The tool shaft of a robot rises through the roof of its plastic cover when it overruns the top of its stroke. A cap must close that opening for good. Datum: shaft axis, z = 0 where it meets the roof.

- The roof slopes down forward at 15°.
- An ABS neck stands round the opening: 31.3 mm across at z 0, narrowing upward by 1° a side, open at its top at z 9.
- The shaft, 15 mm across, comes up to z 2 and must never touch.
- No visible gap between cap and roof; same painted look as the cover.
- Knocks from hands and sleeves only; dry rooms, dust kept out.
- Top no higher than z 30.
- 1,000 a year for five years.

The cap is a plain cup over the neck. At 5,000 pieces a small mould pays, and ABS matches the neck, so the two can be joined with solvent cement and painted alike.

It measures 36 mm across at the roof, with a 2.2 mm wall. The bore follows the neck's 1° taper with 0.15 mm all round for cement. The same taper lets the cap leave the mould.

The rim is cut at 15°, so it meets the sloping roof all the way round and hides the joint. The mould parts along this slanted rim, which leaves no parting line on the visible side.

The top stands 21 mm above the roof on the axis. Inside, that leaves over 16 mm above the shaft's highest point. The upper edge is rounded by 3 mm outside and 0.8 mm inside, which keeps the wall even and gives hands no sharp edge.

The part in build123d (millimetres):

```python
"""Top cap. The shaft's axis is z and meets the roof at z = 313, which is the brief's z = 0; x points forward."""

import math
from build123d import *

def tan(angle):
    return math.tan(math.radians(angle))


DRAFT = 1
NOSE_H, NOSE_SLOPE = 313, 15
TOP_CAP_D = 36
TOP_CAP_Z = 334
TOP_CAP_WALL = 2.2
UP = (Align.CENTER, Align.CENTER, Align.MIN)


def drafted_pin(d, low, high):
    """A cone that narrows upward and has diameter d where its axis meets the roof."""
    with BuildPart() as pin:
        with Locations((0, 0, low)):
            Cone(*(d / 2 - (z - NOSE_H) * tan(DRAFT) for z in (low, high)), high - low, align=UP)
    return pin.part


ROOF_LOW = NOSE_H - 12  # under the roof all round the neck
ROOF = Plane((0, 0, NOSE_H), z_dir=(tan(NOSE_SLOPE), 0, 1))


def top_cap_body(wall):
    with BuildPart() as body:
        add(drafted_pin(TOP_CAP_D - 2 * wall, ROOF_LOW, TOP_CAP_Z - wall))
        fillet(body.edges().sort_by(Axis.Z)[-1], 3 - wall)
    return body.part


with BuildPart() as cap:
    add(top_cap_body(0))
    add(top_cap_body(TOP_CAP_WALL), mode=Mode.SUBTRACT)
    split(bisect_by=ROOF)

result = cap.part
```
